- Closes the top of a vacuum pump's cylinder and carries its intake and exhaust valves. Yearly need 3,000, two per pump.
- Datum: the cylinder's axis and the plate's lower face.
- Below: a sleeve, 66 mm bore and 72.9 mm outside, sealed by an O-ring of 68 mm bore and 1.5 mm cord. The piston stops 1 mm short of the lower face.
- Above: a head 76 mm square with two chambers, each 25 x 54 mm, starting 2 mm to either side of the middle. Their ports are 14 mm from the middle.
- Four M5 screws on a 58 mm square clamp head, plate and sleeve.
- Valves: steel flappers 0.1 mm thick, 10 mm wide and 26 mm long, with 16 mm from screw to port. The intake opens down, the exhaust up. Each has an M3 x 5 screw with a 1.65 mm head, over a 0.5 mm washer (intake) or a 1 mm restraint (exhaust).
- Air left above the piston spoils the vacuum. The pressure difference is up to 0.093 MPa.

The intake valve hangs under the plate, where the piston comes within 1 mm. Flapper, washer and screw head stand 0.1 + 0.5 + 1.65 = 2.25 mm high, so they sit in a pocket 2.5 mm deep. It is 12 x 30 mm, just larger than the flapper, because its 0.85 cm³ is dead space.

- **Thickness:** 10 mm. Above the pocket the M3 hole goes 6.1 mm deep and leaves 1.4 mm, so it stays blind and can't leak between cylinder and head.
- **Ports:** 6 mm, which the 10 mm flappers overlap by 2 mm all round. The exhaust port adds 0.28 cm³ of dead space; the intake port adds none, as its valve is on the cylinder's side.
- **O-ring groove:** 1.2 mm deep, so the 1.5 mm cord is squeezed by 20%. It lies over the middle of the sleeve's wall.
- **Milling:** flat valve seats, pocket and groove come from two set-ups in 6061 plate. The pocket's 5 mm corners suit an ordinary cutter.

The model, in CadQuery:

```python
"""Valve plate."""

import cadquery as cq

BORE = 66
SLEEVE_D = 73
HEAD_W = 76
HEAD_R = 7
HEAD_BOLTS = 58
VALVE_T = 10
PORT_X = 14
PORT_D = 6
FLAP_L = 16
POCKET = (12, 30, 2.5)
GROOVE_D = (BORE + SLEEVE_D) / 2
GROOVE_W = 2
GROOVE_DEEP = 1.2
FLAP_TAPPED = 5.3

groove = (
    cq.Workplane("XY")
    .circle((GROOVE_D + GROOVE_W) / 2)
    .circle((GROOVE_D - GROOVE_W) / 2)
    .extrude(GROOVE_DEEP)
)
pocket = (
    cq.Workplane("XY")
    .center(PORT_X, 0)
    .rect(*POCKET[:2])
    .extrude(POCKET[2])
    .edges("|Z")
    .fillet(5)
)
flap_hole = (
    cq.Workplane("XY")
    .circle(3 / 2)
    .extrude(FLAP_TAPPED)
    .union(cq.Workplane("XY").circle(2.5 / 2).extrude(FLAP_TAPPED + 0.8))
)

result = (
    cq.Workplane("XY")
    .rect(HEAD_W, HEAD_W)
    .extrude(VALVE_T)
    .edges("|Z")
    .fillet(HEAD_R)
    .cut(groove)
    .cut(pocket)
    .faces(">Z")
    .workplane(origin=(0, 0, VALVE_T))
    .rarray(HEAD_BOLTS, HEAD_BOLTS, 2, 2)
    .hole(5.5)
    .faces(">Z")
    .workplane(origin=(0, 0, VALVE_T))
    .pushPoints([(PORT_X, FLAP_L / 2), (-PORT_X, FLAP_L / 2)])
    .hole(PORT_D)
    .cut(flap_hole.translate((PORT_X, -FLAP_L / 2, POCKET[2])))
    .cut(
        flap_hole.rotate((0, 0, 0), (1, 0, 0), 180)
        .translate((-PORT_X, -FLAP_L / 2, VALVE_T))
    )
)
```
